Design the stub by which a nut feed unit hangs in its mounting clamp.

It stands square on the edge of a mild steel block. That edge is 55 mm long and 15 mm thick, and has a locating hole in its middle, 6 mm in diameter and 1 mm deep. Take this edge as datum. The block is machined only after the stub is on it.

The clamp has a 20 H8 bore, 38 mm long, and must be able to slide at least 20 mm along the stub at full grip, and turn all the way round.

Someone leaning on the unit's front end applies 57 N m, either twisting the stub or bending it in the direction of the block's 15 mm thickness. Workshop air, some spatter. 400 a year.

A plain round bar is all the clamp asks for, so the stub is turned from S235, which welds well to the block. Its diameter is 19.95 h8, for the 20 H8 bore. The length of 74 mm is 10 for the root, 38 for the clamp, 25 of slide and 1 for the end's chamfer.

The bar is wider than the block's 15 mm edge. Two flats at the root, 10 mm long, bring it down to 15 mm, so that all of the weld stands on metal. The root tapers to 12 mm over 6 mm, and the weld fills this bevel. A pilot of 5.9 mm, 0.8 mm long, centres the stub in the block's hole while it is welded.

Bending is worst across the flats: 57,000 N mm over a section modulus of about 600 mm³ gives 95 MPa. The joint below is weaker, because the stub's 12 mm end only rests on the block: the filled bevel round it has about 470 mm³ and takes 121 MPa. Twisting puts about 62 MPa of shear in the flats, which counts as 107 MPa of tension. The joint is weaker here too, as the filled bevel is only (15 - 12) / 2 = 1.5 mm thick at the flats. Taken as a tube whose wall's middle line encloses 182 mm², it has 57,000 / (2 x 182 x 1.5) = 104 MPa of shear there, which counts as 181 MPa. S235 yields at 235 MPa, so the stub and its weld hold with a factor of 1.3, and twisting of the weld is the worst case. A 1 mm chamfer leads the free end into the clamp. Zinc goes on after welding.

The model, in CadQuery:

```python
"""Support stub."""

import cadquery as cq

BLOCK_T = 15
STUB_D, STUB_L, STUB_END_CHAMFER = 19.95, 74, 1
STUB_ROOT_D = 12
STUB_BEVEL_L = 6
STUB_PILOT_D = 5.9
STUB_PILOT_L = 0.8
STUB_FLAT_L, STUB_FLAT_R = 10, 2  # two flats bring the root down to the block's thickness, so that all the weld stands on metal

stub = (
    cq.Workplane("XZ")
    .polyline([
        (0, -STUB_PILOT_L),
        (STUB_PILOT_D / 2, -STUB_PILOT_L),
        (STUB_PILOT_D / 2, 0),
        (STUB_ROOT_D / 2, 0),
        (STUB_D / 2, STUB_BEVEL_L),  # the weld fills this bevel
        (STUB_D / 2, STUB_L - STUB_END_CHAMFER),
        (STUB_D / 2 - STUB_END_CHAMFER, STUB_L),
        (0, STUB_L),
    ])
    .close()
    .revolve(360, (0, 0, 0), (0, 1, 0))
)

flats = (
    cq.Workplane("XZ")
    .rarray(BLOCK_T + STUB_D, 1, 2, 1)
    .rect(STUB_D, 2 * STUB_FLAT_L)
    .extrude(STUB_D, both=True)
    .edges("|Y")
    .fillet(STUB_FLAT_R)
)

result = stub.cut(flats)
```
